To keep dust out of a slotted cylinder barrel, a thin band has to lie over the slot from outside and let the carriage pass beneath it. Heights are from the barrel's top face. The band lies in a recess 20 mm wide and 0.8 mm deep, on two magnet strips 3 mm wide, 7.5 mm either side of the middle. In the carriage it rises 7 mm, between 104 and 50 mm from the carriage's middle, into a tunnel 21 mm wide whose floor is at 6 mm and roof at 9.5 mm. Each end passes a 4 mm pin; the pins are 532 mm apart. Clamps beyond them draw the band taut, and the ends must stay within 587.6 mm, between the clamps' end walls, which hang down to the band's level. It flexes at every stroke, for a million strokes, in paper dust. Yearly quantity: 500.

The magnets call for a magnetic strip, the dust and handling for a stainless one, and the strokes for one that springs back. Hard-rolled 301 spring steel does all three.

Thickness settles the bending stress. At 0.3 mm on a 100 mm radius, the strain is 0.15 / 100 = 0.15%, or about 290 MPa. That is far below the yield of spring-hard strip, so the band is cut flat and needs no forming; the bends travel with the carriage.

At 19 mm wide it has 0.5 mm each side in the recess and 1 mm in the tunnel. Its top lies 0.5 mm below the barrel's face, out of harm's way.

The pin holes are 5 mm, which leaves 1 mm for drawing the band taut. Fitted, it spans 584 mm, and so ends 1.8 mm inside the limit at each end.

The model, in build123d:

```python
"""Cover band, drawn as fitted; cut flat, it is 0.8 mm longer, all of it between the pin holes.

x is from the barrel's middle, with the carriage's middle at x = 6; z is from the middle of the barrel's square, with its top face at z = 39.
"""

from math import atan, cos, radians, sin, tan
from build123d import *

STROKE = 250
POSE = 6
SIDE = 78
HALF = SIDE / 2
DRILL_POINT = 118
CAP_L = 36
PLUG_L = 12
DAMPER_T = 4
DAMPER_STEP = 2
CHANNEL_Z = 29.5
ANCHOR = 4
ANCHOR_X = 6
PISTON_END = 121
BARREL_L = STROKE + 2 * (PISTON_END + PLUG_L + DAMPER_T - DAMPER_STEP)
RECESS_DEPTH = 0.8
COVER_W, COVER_T = 19, 0.3
COVER_HOLE = ANCHOR + 1  # leaves room to draw the band taut
COVER_Z = HALF - RECESS_DEPTH
COVER_BEND = (50, 104, 7, 100)
COVER_BAND_L = BARREL_L + 2 * (CAP_L - 4)
BOTH = (1, -1)
ANCHORS = [end * (BARREL_L / 2 + ANCHOR_X) for end in BOTH]
FROM_BASE = (Align.CENTER, Align.CENTER, Align.MIN)
Z = Vector(0, 0, 1)


def along(at, way):
    """The place whose z axis points along way."""
    return Location(Plane(at, z_dir=way))


def hole(at, way, d, depth, point=True, mouth=0):
    """Cuts a hole from at along way, with the drill's point or a flat floor, and a countersink of diameter mouth."""
    with Locations(along(at, way)):
        Cylinder(d / 2, depth, align=FROM_BASE, mode=Mode.SUBTRACT)
        if mouth:
            Cone(mouth / 2, d / 2, (mouth - d) / 2, align=FROM_BASE, mode=Mode.SUBTRACT)
        if point:
            with Locations((0, 0, depth)):
                Cone(d / 2, 0, d / 2 / tan(radians(DRILL_POINT / 2)), align=FROM_BASE, mode=Mode.SUBTRACT)


def bend_points(bend, level, lift=0):
    """Where a band's two arcs begin and end, from the middle outward, on a face that lies lift above level; and their radii."""
    inner, outer, rise, radius = bend
    slope = atan(-rise / (outer - inner))
    turn = -1 if rise > 0 else 1
    run = radius * tan(abs(slope) / 2)
    first, second = radius - turn * lift, radius + turn * lift
    a, d = (inner - run, level + rise + lift), (outer + run, level + lift)
    b = (a[0] + first * sin(abs(slope)), a[1] + turn * first * (1 - cos(slope)))
    c = (d[0] - second * sin(abs(slope)), d[1] - turn * second * (1 - cos(slope)))
    return (a, b, c, d), (-turn * first, turn * second)


def band_line(bend, level, length, lift=0):
    """The run of a band through the carriage, in the xz plane."""
    points, (first, second) = bend_points(bend, level, lift)
    with BuildLine(Plane.XZ) as run:
        for side in BOTH:
            a, b, c, d = [(POSE + side * x, z) for x, z in points]
            Line((POSE, a[1]), a)
            RadiusArc(a, b, side * first)
            Line(b, c)
            RadiusArc(c, d, side * second)
            Line(d, (side * length / 2, d[1]))
    return run.wire()


def anchor_holes(d):
    """Cuts a band's holes for the anchor pins."""
    for x in ANCHORS:
        hole((x, 0, HALF), -Z, d, HALF - CHANNEL_Z, point=False)


with BuildPart() as band:
    with BuildSketch(Plane.YZ.offset(-COVER_BAND_L / 2)), Locations((0, COVER_Z + COVER_T / 2)):
        Rectangle(COVER_W, COVER_T)
    sweep(path=band_line(COVER_BEND, COVER_Z, COVER_BAND_L))
    anchor_holes(COVER_HOLE)

result = band.part
```
